A camera boom starts at the front crossbar of a field robot's portal. This piece holds the root of its right-hand tube. Datum: the crossbar's lower front edge; x rearward, z up, in mm.
- Crossbar: 40 high, 80 deep, with slots for M8 nuts. One runs along the front face at z 20, others along the underside at x 20 and 60.
- Tube: 25 mm outside, its end centred at x 0, z −22. It points forward, rises 13 degrees and turns 14.5 degrees toward the robot's middle.
- A level 5.1 mm hole crosses the tube 20 from its end.
- A 3 mm camera lead comes out of the tube's end.
- Bending at the root: 14 N m over bumps. The tube must not rattle or turn.
- Rain and sun. 25 a year.

Two angles at once make this awkward to mill, and 25 a year pays for no mould, so it is printed in nylon powder, lying on its side.

It grips the crossbar on two faces: a 9 mm ear on the front with a bolt at z 20, and a 9 mm foot underneath with a bolt at x 60. The camera's weight pulls at the ear and presses the foot upward. If the ear's bolt took it all, it would see 14 N m / 20 mm = 700 N, little for M8. Two 5 mm ribs and a sloping web stiffen the corner.

The socket is 38 mm deep with a 25.2 mm bore and at least 5 mm of wall. A 2 mm slit along its underside, with an M5 pinch bolt, closes it on the tube, so print tolerance causes no rattle. A second M5 bolt through the tube's cross hole stops it turning or pulling out. The tube rests on the socket's floor, where a 10 mm hole lets the lead out.

The part in OpenSCAD (millimetres):

```openscad
// Right boom bracket. Drawn from the crossbar's lower front edge: an ear on the front slot, a foot on the rear slot below, and a slit socket that clamps the tube.

$fn = 96;
eps = 0.01;

SIDES = [-1, 1];
CLEAR_5 = 5.5;
CLEAR_8 = 9;
BAR = 40;  // 40-series, slot 8; every bar of the portal is 40 x 80
BOOM_RISE = 13;
BOOM_TOE = 14.5;
BOOM_DROP = 22;
ROOT_BOLT = 20;
BOOM_EAR = 9;
BOOM_W = 34;
SOCKET_W = 38;
SOCKET_L = 38;
ROOT_BORE = 25.2;
ROOT_SLIT = [2, 12];
PINCH_AT = [24, 30];
PINCH_LUG = [20, 16];  // the lip under the socket is a clamp

ear = BAR - 4;
heel = 1.5 * BAR + 12;

module rectangle_rounded(x, y, r) {
    offset(r) square([x - 2 * r, y - 2 * r], center = true);
}

// z runs up the tube, and x points level and outward, along the cross bolts.
module tube_place() {
    translate([0, 0, -BOOM_DROP])
        rotate([0, BOOM_RISE - 90, BOOM_TOE])
            rotate(90)
                children();
}

module web() {
    rotate([90, 0, 0])
        linear_extrude(BOOM_W, center = true)
            polygon([
                [-BOOM_EAR, ear], [-BOOM_EAR, -38], [0, -38], [BAR + 10, -BOOM_EAR],
                [heel, -BOOM_EAR], [heel, 0], [0, 0], [0, ear]
            ]);
}

module ribs() {
    for (s = SIDES)
        translate([0, s * (BOOM_W / 2 - 2.5), 0])
            rotate([90, 0, 0])
                linear_extrude(5, center = true)
                    polygon([[-BOOM_EAR, ear], [-30, -4], [-BOOM_EAR, -8]]);
}

module socket() {
    translate([0, 0, -6])
        linear_extrude(SOCKET_L + 6)
            rectangle_rounded(SOCKET_W, 36, 11);
    translate([0, PINCH_AT[0] - PINCH_LUG[1] / 4, PINCH_AT[1]])
        rotate([0, 90, 0])
            linear_extrude(PINCH_LUG[0], center = true)
                rectangle_rounded(PINCH_LUG[1], PINCH_LUG[1] + 6, 4);
}

module socket_cuts() {
    // slit
    translate([-ROOT_SLIT[0] / 2, 0, ROOT_SLIT[1]])
        cube([ROOT_SLIT[0], SOCKET_W, SOCKET_L]);

    // pinch bolt
    translate([0, PINCH_AT[0], PINCH_AT[1]])
        rotate([0, 90, 0])
            cylinder(h = PINCH_LUG[0] + 2 * eps, d = CLEAR_5, center = true);

    // tube bore, with a chamfered mouth
    cylinder(h = SOCKET_L + 10, d = ROOT_BORE);
    translate([0, 0, SOCKET_L - 1 - eps])
        cylinder(h = 1 + 2 * eps, r1 = ROOT_BORE / 2 - eps, r2 = ROOT_BORE / 2 + 1 + eps);

    // cable duct
    translate([0, 0, -45])
        cylinder(h = 45 + eps, r = 5);

    // cross bolt
    translate([0, 0, ROOT_BOLT])
        rotate([0, 90, 0])
            cylinder(h = SOCKET_W + 2 * eps, d = CLEAR_5, center = true);
}

module bar_bolts() {
    translate([-BOOM_EAR - eps, 0, BAR / 2])
        rotate([0, 90, 0])
            cylinder(h = BOOM_EAR + 2 * eps, d = CLEAR_8);
    translate([1.5 * BAR, 0, -BOOM_EAR - eps])
        cylinder(h = BOOM_EAR + 2 * eps, d = CLEAR_8);
}

difference() {
    union() {
        web();
        ribs();
        tube_place() socket();
    }
    tube_place() socket_cuts();
    bar_bolts();
}
```
